**Foot of a liquid handler's vertical arm**
- It closes the housing's lower end and carries the guide of the probe in front.
- Datum: the point on the housing's front face straight behind the probe. The probe's axis is 14.5 mm in front of it.
- Housing: from 15 left to 36 right and 51 back, corner radius 3. M3 threads in its end at 11 left and 32 right, 4 back, and at 32 right, 47 back.
- PTFE guide insert, on the probe's axis: body 13 mm, passing up through the foot; its 16 mm flange lies against the foot's underside.
- Guide foot, screwed on from below with four M3 x 8 screws through 4 mm. Right of 15.5 and more than 11 forward, it rises 3 mm beside this part.
- Load: a stuck vial pushes up with 44 N at the probe.
- Splashes of solvent.
- 400 a year.

The foot must reach from the housing to a probe 14.5 mm in front of it. I make it a flat 5 mm plate of 6061, milled, drilled and tapped from below, then faced and anodised.

- Behind, it follows the housing's outline. In front, a toe 30 mm wide reaches 26 mm forward and leaves about 5 mm of metal before the insert's hole.
- To the right of the toe the plate stops 9 mm in front of the housing. This lip has room for two of the guide foot's screws and stays clear of that part's raised end.
- The 13.1 mm hole centres the insert, while the flange can't pass through it.
- The guide foot's four M3 threads go right through. Its screws use 4 of the 5 mm.
- A stuck vial bends the plate where it leaves the housing: 44 x 14.5 / (51 x 5² / 6) = only 3 MPa.
- Three countersunk M3 screws hold it.

CAD program (CadQuery, mm):

```python
"""Z foot."""

import cadquery as cq

CLEARANCE = {3: 3.4}
Z_LEFT, Z_SIDE, Z_CORNER = -15, 51, 3
Z_RIGHT = Z_LEFT + Z_SIDE
Z_PORTS = [(-11, 4), (32, 4), (32, 47)]
PROBE_Y = -14.5
Z_FOOT_T = 5
TOE = (15, -26)
LIP = -9
INSERT_D = 13
GUIDE_SCREWS = [(-11, -7), (10, -21), (16, -4.5), (31, -4.5)]

outline = [(Z_LEFT, Z_SIDE), (Z_LEFT, TOE[1]), TOE, (TOE[0], LIP), (Z_RIGHT, LIP), (Z_RIGHT, Z_SIDE)]
radii = (Z_CORNER, 11, 4, 3.5, Z_CORNER, Z_CORNER)

foot = cq.Workplane("XY").polyline(outline).close().extrude(-Z_FOOT_T)
for (x, y), radius in zip(outline, radii):
    foot = foot.edges(cq.selectors.NearestToPointSelector((x, y, -Z_FOOT_T / 2))).fillet(radius)

foot = (
    foot.faces(">Z").workplane(origin=(0, 0, 0))
    .moveTo(0, PROBE_Y).hole(INSERT_D + 0.1)
    .pushPoints(GUIDE_SCREWS).hole(3)
)

# Countersunk from below, where the workplane's y axis points to the front
foot = (
    foot.faces("<Z").workplane(origin=(0, 0, 0))
    .pushPoints([(x, -y) for x, y in Z_PORTS])
    .cskHole(CLEARANCE[3], 2 * 1.12 * 3, 90)
)

result = foot
```
